Water and salt must stay out of the upper swivel bearing of a robot's caster. The bearing sits in an upright steel tube, 25 mm outside and bored 19 mm at its open top. A screw head below reaches to 8 mm under the rim. A 6 mm vent goes through the tube's wall, centred 9 mm under the rim, and opens to the weather just above the bearing. The closure has to stay on in frost to −15 °C and under shaking, yet come off with a screwdriver when the screw is to be tightened. Forty are needed a year.

A plain plastic plug would shrink more than the steel round it and work loose in frost. So the cap doesn't rely on its own fit: an O-ring of 2 mm cord, squeezed to 1.75 mm, holds it and seals the tube's mouth.

It is turned from acetal rod, which takes no rust and needs no coating. The 18.7 mm spigot enters the 19 mm bore freely and is 5.8 mm deep, which leaves about 2 mm over the screw. The ring's groove is 2.8 mm wide, with its floor at 15.5 mm.

The head is 25 mm across, flush with the tube, and stands 3.2 mm high with a bevelled edge. Under its rim a step 1.2 mm high and 1.7 mm deep lets a screwdriver in.

The cap alone doesn't keep the bearing dry. The vent spans 6 to 12 mm under the rim, just below the spigot's end. A longer, hollow spigot would pass round the screw and cover the vent, but not seal it: that takes a second ring below the vent, and the bearing begins only 1 mm further down. So the vent is closed as the last step of fitting the cap. It lets the air out as the cap is pressed in; then a dab of neutral-cure silicone fills it through the tube's 3 mm wall and no deeper, to stay clear of screw and bearing. The dab cures for two days before the robot meets salt. Ring and dab together shut both ways in from above. The dab is picked out before the cap is prised off, and renewed once the cap is back.

The part in build123d (millimetres):

```python
"""Head cap. Once it is pressed in, the tube's vent is closed with neutral-cure silicone."""

from build123d import *

HEAD_D = 25
CAP_PLAY = 0.3
PRY_GAP = 1.2
HEAD_PRY = 1.7
CORD_SET = 1.75
CORD_GROOVE = 2.8
HEAD_RING_AT = -2.5
B6800 = (10, 12.9, 19, 5)


def outline(corners):
    """A polygon; a third number at a corner is its radius."""
    with BuildSketch() as sketch:
        with BuildLine():
            Polyline(*[c[:2] for c in corners], close=True)
        make_face()
        for c in corners:
            if len(c) > 2:
                fillet(sketch.vertices().sort_by_distance((*c[:2], 0))[0], c[2])
    return sketch.sketch


def section(corners):
    """Half section of a round piece, as (radius, z)."""
    return Plane.XZ * outline(corners)


UP = (Align.CENTER, Align.CENTER, Align.MIN)
CUT = Mode.SUBTRACT


def ring(bore, outside, height):
    with BuildPart() as part:
        Cylinder(outside / 2, height, align=UP)
        Cylinder(bore / 2, height, align=UP, mode=CUT)
    return part.part


HEAD_RING = B6800[2] - 2 * CORD_SET
HEAD_CAP = [(B6800[2] / 2 - 0.6, -5.8), ((B6800[2] - CAP_PLAY) / 2, -5.3), ((B6800[2] - CAP_PLAY) / 2, 0),
            (HEAD_D / 2 - HEAD_PRY, 0), (HEAD_D / 2 - HEAD_PRY, PRY_GAP), (HEAD_D / 2, PRY_GAP), (HEAD_D / 2, 2.2), (HEAD_D / 2 - 1, 3.2)]

with BuildPart() as cap:
    revolve(section([(0, HEAD_CAP[0][1]), *HEAD_CAP, (0, HEAD_CAP[-1][1])]), Axis.Z)
    with Locations((0, 0, HEAD_RING_AT - CORD_GROOVE / 2)):
        add(ring(HEAD_RING, B6800[2], CORD_GROOVE), mode=CUT)

result = cap.part
```
